This pinion drives a servo's output gear and takes the highest tooth load in the train: 0.77 N·m at stall, at up to 275 rpm.

It runs greased on a hardened 1.99 mm pin. Measured from the lower bush face, a separate gear fills the first 3.1 mm and the upper bush is at 10.3 mm; leave 0.2 mm of end play in all. The output wheel has 32 teeth, module 0.5, 20°, shift -0.4, at 10.5 mm centre distance, from 3.45 to 7.65 mm. A hard 36-tooth wheel, 2.2 mm thick, rides on this pinion above the output wheel and drives it. Its hole is a 10-tooth form of module 0.5, 4.3 mm across inside and 5.38 mm outside. A 12 mm drum turns alongside, its axis 9.6 mm away, up to 6.65 mm.

20,000 a year are needed.

At 0.77 N·m on a 2.5 mm pitch radius the teeth carry about 300 N. Over the output wheel's 4.2 mm face that is 300 / (4.2 × 0.5 × 0.3), near 480 MPa, so I choose 16MnCr5, hobbed and case-hardened.

The mesh calls for 2 × 10.5 / 0.5 - 32 = 10 teeth. A shift of +0.4 all but removes their undercut and puts the roots at 4.15 mm, which leaves 1.06 mm of steel round the 2.03 mm bore. The tips, at 6.3 mm, pass the drum with 0.45 mm to spare.

Length is 10.3 - 3.1 - 0.2 = 7 mm. The lower 4.8 mm keeps its full teeth and covers the whole output wheel. The upper 2.2 mm is turned down to 5.4 mm and pressed into the driving wheel, with the step as its stop. This seat is left soft so that it yields to the hard hole.

The part in FreeCAD (millimetres):

```python
"""Third pinion. Z = 0 is its lower end, which runs 3.2 mm above the lower bush face."""

import math
import FreeCAD as App
import Part
from FreeCAD import Vector

LEAD_IN = 0.2


class Gear:
    def __init__(self, teeth, module, shift, thinned, topped=0):
        self.teeth = teeth
        self.module = module
        self.shift = shift
        self.thinned = thinned
        self.topped = topped


THIRD_PINION = Gear(10, 0.5, 0.4, 0.01, 0.1)
PRESSURE_ANGLE, ROOT_FILLET = 20, 0.25
GEAR_BORE = 2.03  # reamed before quenching and pressing, with room for both
THIRD_FACE, THIRD_PINION_L, THIRD_SEAT = 2.2, 7, 5.4


def tip_d(gear):
    return gear.module * (gear.teeth + 2 + 2 * (gear.shift - gear.topped))


def root_d(gear):
    return gear.module * (gear.teeth - 2.5 + 2 * gear.shift)


def polar(r, angle):
    return Vector(r * math.cos(angle), r * math.sin(angle), 0)


def half_tooth(gear, r):
    """Half the angle that a tooth spans at radius r; below the base circle the flank is radial."""
    a = math.radians(PRESSURE_ANGLE)
    b = math.acos(min(1, gear.module * gear.teeth / 2 * math.cos(a) / r))
    thickness = math.pi / 2 + 2 * gear.shift * math.tan(a) - gear.thinned / gear.module
    return thickness / gear.teeth + math.tan(a) - a - math.tan(b) + b


def spline(points):
    curve = Part.BSplineCurve()
    curve.interpolate(points)
    return curve.toShape()


def teeth(gear):
    """Involute outline with round roots, and a tooth on +X."""
    root, tip, pitch = root_d(gear) / 2, tip_d(gear) / 2, math.tau / gear.teeth
    foot = root + ROOT_FILLET * gear.module
    radii = [foot + (tip - foot) * k / 5 for k in range(6)]
    edges = []
    for n in range(gear.teeth):
        rise, fall = ([polar(r, n * pitch + side * half_tooth(gear, r)) for r in radii] for side in (-1, 1))
        next_foot = polar(foot, (n + 1) * pitch - half_tooth(gear, foot))
        edges += [spline(rise),
                  Part.Arc(rise[-1], polar(tip, n * pitch), fall[-1]).toShape(),
                  spline(fall[::-1]),
                  Part.Arc(fall[0], polar(root, (n + 0.5) * pitch), next_foot).toShape()]
    return Part.Face(Part.Wire(edges))


gear = THIRD_PINION
length = THIRD_PINION_L
seat = THIRD_SEAT
end = THIRD_PINION_L
shoulder = THIRD_PINION_L - THIRD_FACE

part = teeth(gear).extrude(Vector(0, 0, length))

profile = Part.makePolygon([
    Vector(seat / 2 - LEAD_IN, 0, end),
    Vector(tip_d(gear), 0, end),
    Vector(tip_d(gear), 0, shoulder),
    Vector(seat / 2, 0, shoulder),
    Vector(seat / 2, 0, end - LEAD_IN),
    Vector(seat / 2 - LEAD_IN, 0, end),
])
# the seam of the turned seat lies in a gap between teeth
profile.rotate(Vector(0, 0, 0), Vector(0, 0, 1), 180 / gear.teeth)
turned = Part.Face(profile).revolve(Vector(0, 0, 0), Vector(0, 0, 1), 360)
part = part.cut(turned)
part = part.cut(Part.makeCylinder(GEAR_BORE / 2, length))

result = part.removeSplitter()
Part.show(result)
```
